Behind a vehicle's laser scanner, something must shut the viewing slot off from the electronics and hold the slot's two faces apart. Datum: the scanner's vertical axis.

- Floor and roof plates of the slot are level and 49 mm apart.
- The scanner's head has a radius of 22 mm.
- The slot ends at the vehicle's flanks, 114 mm behind the axis. The flanks' inner faces are 218.5 mm either side.
- The scanner must see at least 230° round the front.
- Cables rise near the middle, 77 mm behind the axis.
- Load: the front panel above leans on the roof, with hand pressure on its buttons.
- Dry indoor air, some dust.
- Quantity: 300 a year.

A straight wall across the slot's end, 114 mm back, would leave the cables standing in the slot. A straight wall close behind the scanner would cut the view to the sides. So the wall stands close in the middle and falls back toward the flanks.

It is one strip of 1.5 mm DC01, 49 mm high, laser-cut and air-bent twice by 26°. The flat middle is about 121 mm wide. Its front is 37 mm behind the axis, which leaves 15 mm to the scanner's head and ample room for the cables behind.

Each wing reaches its flank 114 mm back. Seen from the scanner, that end lies atan(114 / 218.5) = 27.5° behind the crosswise line, so the view is 180 + 2 × 27.5 = 235°. The wings stay just behind the outermost beam.

Both long edges are straight and square, for welding to floor and roof. The bends stiffen the strip as a prop between them.

CAD program (build123d, mm):

```python
"""Slot wall.

x runs toward the vehicle's tail, and the scanner's axis stands at x = -249, y = 0. The wall stands on z = 0, the top of the slot's floor plate.
"""

import math
from build123d import *

HALF_W = 220
SKIN_T = 1.5
SLOT_H = 49
SLOT_X = -135
SLOT_SPLAY = 26
SLOT_BACK_X = -212


def bent_strip(line, thickness, radius):
    """The section of a sheet that is bent along a centre line, with the inside radius given."""
    points = [Vector(*p) for p in line]
    ways = [(b - a).normalized() for a, b in zip(points, points[1:])]
    normals = [Vector(-w.Y, w.X) for w in ways]
    mitres = [(a + b) / (1 + a.dot(b)) * thickness / 2 for a, b in zip(normals[:1] + normals, normals + normals[-1:])]
    with BuildSketch() as strip:
        Polygon(*[p - m for p, m in zip(points, mitres)], *[p + m for p, m in zip(points, mitres)][::-1], align=None)
        for point, mitre, before, after in zip(points[1:], mitres[1:], ways, ways[1:]):
            inward = math.copysign(1, before.cross(after).Z)
            fillet(strip.vertices().sort_by_distance(point + mitre * inward)[0], radius)
            fillet(strip.vertices().sort_by_distance(point - mitre * inward)[0], radius + thickness)
    return strip.sketch


splay = math.radians(SLOT_SPLAY)
tip = (SLOT_X + SKIN_T / 2 * math.cos(splay), HALF_W - SKIN_T - SKIN_T / 2 * math.sin(splay))
knee_x = SLOT_BACK_X + SKIN_T / 2
knee = (knee_x, tip[1] - (tip[0] - knee_x) / math.tan(splay))
with BuildPart() as wall:
    extrude(bent_strip([(tip[0], -tip[1]), (knee[0], -knee[1]), knee, tip], SKIN_T, SKIN_T), amount=SLOT_H, dir=(0, 0, 1))

result = wall.part
```
